A signal lamp shines from the corners of a delivery robot's skirt, and needs a lens. This one serves the front right corner and, turned half round, the rear left: 6,000 a year.

The skirt is 3 mm thick. Its corner has an outside radius of about 97 mm there, and leans outward by 5 mm in 100 mm of height. The cut-out for the lens runs from 76 mm above the floor up to the rim at 94 mm, and is open at the top. One end lies 122 mm from the robot's centreline at the rim and 128 mm at the foot. The other lies 197 mm ahead of the drive axle at the rim and 203 mm at the foot.

An LED strip, 8 mm wide and 100 mm long, sticks to the lens's back. Shoes, suitcases and wet mops hit this corner, and nothing may stand proud of it.

The lens simply continues the skirt: the same curve, the same lean and the same 3 mm wall, so nothing catches a suitcase. It is 18 mm high and a little over 100 mm long round the corner, which leaves a smooth back for the whole LED strip.

I mould it in tinted polycarbonate, which lets the light through and takes a kick that would crack acrylic.

The skirt's outward lean of 5 in 100 is nearly 3 degrees, and serves as draft. The tool can therefore open up and down, and needs no slides for the curved wall. The sprue sits on the lower edge, which is hidden once the lens is in the skirt. Its stub must be cut off flush, or it holds the lens up above the rim.

Both ends slant like the cut-out, so the lens drops in from above and rests on its lower edge. A gap of 0.3 mm at each end allows for shrinkage. It is bonded in, with no screws or clips to show through.

The part in FreeCAD (millimetres):

```python
"""Right lamp lens."""

import math
import FreeCAD as App
import Part
from FreeCAD import Vector

WALL = 3  # moulded covers
SKIRT_Z = (24, 64, 94)  # underside, top edge along the sides, top edge across the ends
SKIRT_ROWS = [((-268, 24), (268, 24), 220, 94, 94), ((-273, 124), (273, 124), 225, 99, 99)]
SKIRT_CROWNS = (2000, 680, 680)  # plan radii: sides, back and front
LAMP_CORNER, LAMP_H = (122, 197), 18


def arc(a, b, c):
    return Part.Arc(a, b, c).toShape()


def flip(p):
    return Vector(-p.x, p.y, p.z)


def cushion(half, length, r_back, r_front, z, crowns=SKIRT_CROWNS):
    """The robot's plan: four crowned sides and four corners, all tangent."""
    side, corners = Vector(half - crowns[0], 0, z), []
    for way, crown, r in ((-1, crowns[1], r_back), (1, crowns[2], r_front)):
        end = Vector(0, way * (length / 2 - crown), z)
        a, b, d = crowns[0] - r, crown - r, (end - side).Length
        angle = way * math.degrees(math.acos((a * a + d * d - b * b) / (2 * a * d)))
        toward = App.Rotation(Vector(0, 0, 1), angle).multVec((end - side).normalize())
        centre = side + toward * a
        u, v = (centre - side).normalize(), (centre - end).normalize()
        corners.append([centre + u * r, centre + (u + v).normalize() * r, centre + v * r])
    back, front = corners
    return Part.Wire([
        arc(*front),
        arc(front[2], Vector(0, length / 2, z), flip(front[2])),
        arc(*[flip(p) for p in reversed(front)]),
        arc(flip(front[0]), Vector(-half, 0, z), flip(back[0])),
        arc(*[flip(p) for p in back]),
        arc(flip(back[2]), Vector(0, -length / 2, z), back[2]),
        arc(*reversed(back)),
        arc(back[0], Vector(half, 0, z), front[0]),
    ])


def skirt_body(inset=0):
    wires = []
    for back, front, half, r_back, r_front in SKIRT_ROWS:
        length = front[0] - back[0] - 2 * inset
        wires.append(cushion(half - inset, length, r_back - inset, r_front - inset, back[1] + inset))
    return Part.makeLoft(wires, True, True)


def lamp_zone(gap):
    (x, y), low, high = LAMP_CORNER, SKIRT_Z[2] - LAMP_H, SKIRT_Z[2]

    def profile(start):
        return [(start + LAMP_H / 3, low), (300, low), (300, high), (start, high), (start + LAMP_H / 3, low)]

    across = Part.Face(Part.makePolygon([Vector(u, 0, z) for u, z in profile(x + gap)]))
    along = Part.Face(Part.makePolygon([Vector(0, u, z) for u, z in profile(y + gap)]))
    return across.extrude(Vector(0, 320, 0)).common(along.extrude(Vector(320, 0, 0)))


outside = skirt_body().common(lamp_zone(0.3))

result = outside.cut(skirt_body(WALL))
Part.show(result)
```
